- Holds a ball bearing in the end of a steel conveyor roller and turns with it. Depths run inward from the tube's end.
- Tube: bore 48 mm (0/-0.05) down to a shoulder at 14 mm, where it narrows to 47 mm. After fitting, a 1 mm lip is rolled over the part, with a 3 mm inside radius and a 41 mm mouth.
- Bearing: 12 × 28 × 8 mm, outer face at 4 mm, pressed in from outside. It must stay put even if the press fit relaxes.
- The inner ring, 17.1 mm across, and a bushing through it stand still; do not touch them.
- A fixed dust lip, 33 to 36 mm in diameter, reaches 4 mm in; within it a fixed shield lies up to 1 mm deep. Leave both 0.5 mm all round.
- Radial load up to 172 N; 0 to 40 °C, dust.
- 43,200 a year. Moulds have two parts and no slides.

At 43,200 a year, a shape with seat, groove and snaps in one piece is a moulding. PA6 is tough enough for hooks and press fits.

The outside is 48.2 mm, at least 0.2 mm tight in the tube. The 1.5 mm skirt stands on 12 thin fins, so it can give when the press is at its tightest. Shoulder and rolled lip clamp the cup endwise.

The bearing lands on a 2 mm floor with a 25 mm hole, which touches only the outer ring. Nine crush ribs, 27.92 mm across their crests, take up the moulding's scatter. Three hooks reach 0.8 mm over the ring with 0.3 mm of play, and hold it if the press creeps. A window in the floor under each hook lets the mould half form the barb in a straight pull, without a slide.

Between bearing sleeve and nose runs a groove 6 mm deep, from 32 to 37 mm in diameter at its mouth. The dust lip stands in it with 0.5 mm each side. Spokes behind the crush ribs stiffen the sleeve.

CAD program (CadQuery, mm):

```python
"""Bearing cup. Carries the outer ring, clamped between the tube's shoulder and its rolled lip; the tube ends at z = 0 and lies below."""

from math import radians, tan
import cadquery as cq

PRESS = 0.08  # on the diameter, in polyamide
LEAD_IN = 0.5
ROLLER_D = 50
LIP_T = 1  # it thickens freely, to about 1.2 at its edge, and is drawn even
COUNTERBORE_D = ROLLER_D - 2 * LIP_T
SWAGE_R = 4
SWAGE_MOUTH_D = 41
BEARING_D = 28
BEARING_W = 8
BEARING_DEPTH = 4  # from the tube's end to the bearing's face
BEARING_BACK = -BEARING_DEPTH - BEARING_W
WALL = 2
RIB_T = 1  # at its free edge
ROOT_CHAMFER = 0.5
SHOULDER_CHAMFER = 0.2
DRAFT = 1
SHUT_OFF_DRAFT = 3
CRUSH_RELIEF = 0.2  # between the ring and the wall behind the ribs
CRUSH_CREST_W = 0.8  # at the foot
CRUSH_DEPTH = 0.6  # of the rib's section, which runs into the wall
CRUSH_FLANK_ANGLE = 45
CRUSH_LEAD_L = 2
SHIELD_D = 36
SHIELD_T = 1.5
SHIELD_RIM_H = 0.5
LABYRINTH_GAP = 0.5
HOOKS = 3
HOOK_ANGLES = [hook * 360 / HOOKS for hook in range(HOOKS)]
HOOK_W = 4
HOOK_SLOT = 1.5
HOOK_L = 10.2
HOOK_ROOT_R = 0.5
HOOK_BARB = 0.8
HOOK_LAND = 0.5
HOOK_PLAY = 0.3
WINDOW_W = 6
WINDOW_R = 15
WINDOW_CORNER_R = 0.8
CUP_NOSE_D = SWAGE_MOUTH_D - 1  # flush with the tube's lip and clear of its edge
CUP_BACK = BEARING_BACK - WALL  # lands on the counterbore's shoulder
CUP_PRESS = 0.2  # the least; 0.57 at the tight limits, and 0.11 is left of it at 0 C
CUP_D = COUNTERBORE_D + CUP_PRESS  # without draft
CUP_SKIRT_T = 1.5
CUP_LEAD_L = 2
CUP_LEAD_D = COUNTERBORE_D - 0.1
CUP_CELL_DEPTH = 10.5
CUP_FINS = 12  # behind the skirt, midway between the spokes, so that the wall can give
CUP_FIN_PITCH = 360 / CUP_FINS
CUP_FIN_ANGLES = [(fin + 0.5) * CUP_FIN_PITCH for fin in range(CUP_FINS)]
CUP_RIB_ANGLES = [rib * CUP_FIN_PITCH for rib in range(CUP_FINS) if rib * CUP_FIN_PITCH not in HOOK_ANGLES]
CUP_SEAT_D = BEARING_D - PRESS  # over the crush ribs: takes the 6001's outer ring
CUP_SLEEVE_D = BEARING_D + 2 * WALL
CUP_SLEEVE_TOP = SHIELD_RIM_H - SHIELD_T - LABYRINTH_GAP
CUP_FLOOR_BORE = 25  # the floor bears on the outer ring only
CUP_SPOKE_H = 6
CUP_POCKET_STEP = 0.1  # from the groove's walls to those of the pockets between the spokes


def radial(angle, radius=0):
    """A place on a radial line: its X points outward."""
    return cq.Location((0, 0, 0), (0, 0, 1), angle) * cq.Location((radius, 0, 0))


def taper(depth, draft=DRAFT):
    """How far a moulded wall leans over its depth."""
    return depth * tan(radians(draft))


def corner(x, y):
    """Selects the sketch's corner that lies nearest to that point."""
    return cq.selectors.NearestToPointSelector((x, y, 0))


def crush_ribs():
    """The ribs of the cup's seat, standing on z = 0; a ramp at the free end leads the ring in."""
    crest_r = CUP_SEAT_D / 2
    root_r, length = crest_r + CRUSH_DEPTH, BEARING_W + CRUSH_LEAD_L
    apex_r = crest_r - CRUSH_CREST_W / 2 / tan(radians(CRUSH_FLANK_ANGLE))
    root_half_w = CRUSH_CREST_W / 2 + taper(CRUSH_DEPTH, CRUSH_FLANK_ANGLE)
    sections = (
        cq.Sketch()
        .push([radial(angle) for angle in CUP_RIB_ANGLES])
        .polygon([(apex_r, 0), (root_r, -root_half_w), (root_r, root_half_w), (apex_r, 0)])
        .reset()
    )
    ring = (
        cq.Workplane("XZ")
        .polyline([(crest_r - WALL, 0), (crest_r, 0), (crest_r, BEARING_W), (root_r, length), (crest_r - WALL, length)])
        .close()
        .revolve(360, (0, 0, 0), (0, 1, 0))
    )
    return cq.Workplane("XY").placeSketch(sections).extrude(length, taper=DRAFT).cut(ring)


def hook_window():
    """The opening through the cup's floor by which the mould reaches under a barb."""
    outline = cq.Sketch().rect(WINDOW_W, WINDOW_W).vertices().fillet(WINDOW_CORNER_R).reset()
    return (
        cq.Workplane("XY", origin=(WINDOW_R - WINDOW_W / 2, 0, CUP_BACK))
        .placeSketch(outline)
        .extrude(WALL + BEARING_W + HOOK_PLAY, taper=SHUT_OFF_DRAFT)
    )


def pockets(inner_r, outer_r, rib_angles, depth):
    """The rooms between a ring of ribs, open at z = 0, with draft and broken corners."""
    outline = (
        cq.Sketch()
        .push([radial(rib_angles[0])])  # the circles' seams fall within a rib
        .circle(outer_r)
        .circle(inner_r, mode="s")
        .reset()
        .push([radial(angle, outer_r) for angle in rib_angles])
        .rect(outer_r, RIB_T, mode="s")
        .reset()
        .vertices()
        .chamfer(ROOT_CHAMFER)
        .reset()
    )
    return (
        cq.Workplane("XY")
        .placeSketch(outline)
        .extrude(depth, taper=DRAFT)
        .faces(">Z")
        .edges()
        .chamfer(ROOT_CHAMFER)
    )


shoulder, floor = -LIP_T, BEARING_BACK
groove = floor + CUP_SPOKE_H
nose_r, mouth_r = CUP_NOSE_D / 2, SHIELD_D / 2 + LABYRINTH_GAP
bore_r, sleeve_r = BEARING_D / 2 + CRUSH_RELIEF, CUP_SLEEVE_D / 2
groove_inner_r, groove_outer_r = sleeve_r + taper(CUP_SLEEVE_TOP - groove), mouth_r - taper(-groove)
barb_r, barb_z = BEARING_D / 2 - HOOK_BARB, HOOK_PLAY - BEARING_DEPTH

# Rounded shoulder, skirt, lead-in, floor, sleeve, groove and nose
profile = (
    cq.Sketch()
    .polygon(
        [
            (CUP_D / 2, shoulder),
            (CUP_D / 2, CUP_BACK + CUP_LEAD_L),
            (CUP_LEAD_D / 2, CUP_BACK),
            (CUP_FLOOR_BORE / 2 - taper(WALL), CUP_BACK),
            (CUP_FLOOR_BORE / 2, floor),
            (bore_r, floor),
            (bore_r + taper(CUP_SLEEVE_TOP - floor), CUP_SLEEVE_TOP),
            (sleeve_r, CUP_SLEEVE_TOP),
            (groove_inner_r, groove),
            (groove_outer_r, groove),
            (mouth_r, 0),
            (nose_r - ROOT_CHAMFER, 0),
            (nose_r, shoulder),
            (CUP_D / 2, shoulder),
        ]
    )
    .vertices(corner(groove_inner_r, groove) + corner(groove_outer_r, groove))
    .chamfer(ROOT_CHAMFER)
    .reset()
    .vertices(corner(bore_r, floor))
    .chamfer(SHOULDER_CHAMFER)
    .reset()
    .vertices(corner(CUP_D / 2, shoulder))
    .fillet(SWAGE_R - LIP_T)
    .reset()
)
cup = cq.Workplane("XZ").placeSketch(profile).revolve(360, (0, 0, 0), (0, 1, 0))

# Cells from the back leave the skirt standing on fins
between_fins = pockets(mouth_r + WALL - taper(CUP_CELL_DEPTH), CUP_D / 2 - CUP_SKIRT_T, CUP_FIN_ANGLES, CUP_CELL_DEPTH)
cup = cup.cut(between_fins.translate((0, 0, CUP_BACK)))

# Crush ribs in the sleeve; pockets in the groove leave a spoke behind each
cup = cup.union(crush_ribs().translate((0, 0, floor)))
between_spokes = pockets(groove_inner_r + CUP_POCKET_STEP, groove_outer_r - CUP_POCKET_STEP, CUP_RIB_ANGLES, CUP_SPOKE_H + ROOT_CHAMFER)
cup = cup.cut(between_spokes.rotate((0, 0, 0), (1, 0, 0), 180).translate((0, 0, groove + ROOT_CHAMFER)))

# Hooks: two round-ended slots, a barb, and a window under it
slot_outlines = (
    cq.Sketch()
    .push([(-(HOOK_W + HOOK_SLOT) / 2, 0), ((HOOK_W + HOOK_SLOT) / 2, 0)])
    .trapezoid(HOOK_SLOT, HOOK_L, 90 - DRAFT, angle=180)
    .reset()
    .vertices("<Y")
    .fillet(HOOK_ROOT_R)
    .reset()
)
slots = (
    cq.Workplane("YZ", origin=(CUP_FLOOR_BORE / 2, 0, CUP_SLEEVE_TOP - HOOK_L / 2))
    .placeSketch(slot_outlines)
    .extrude((sleeve_r + mouth_r - CUP_FLOOR_BORE - ROOT_CHAMFER) / 2)
)
barb = (
    cq.Workplane("XZ")
    .polyline([(barb_r, barb_z), (bore_r + LEAD_IN, barb_z), (bore_r + LEAD_IN, CUP_SLEEVE_TOP), (barb_r, barb_z + HOOK_LAND)])
    .close()
    .extrude(HOOK_W / 2, both=True)
)
window = hook_window()
for angle in HOOK_ANGLES:
    cup = cup.cut(slots.rotate((0, 0, 0), (0, 0, 1), angle))
    cup = cup.union(barb.rotate((0, 0, 0), (0, 0, 1), angle))
    cup = cup.cut(window.rotate((0, 0, 0), (0, 0, 1), angle))

result = cup
```
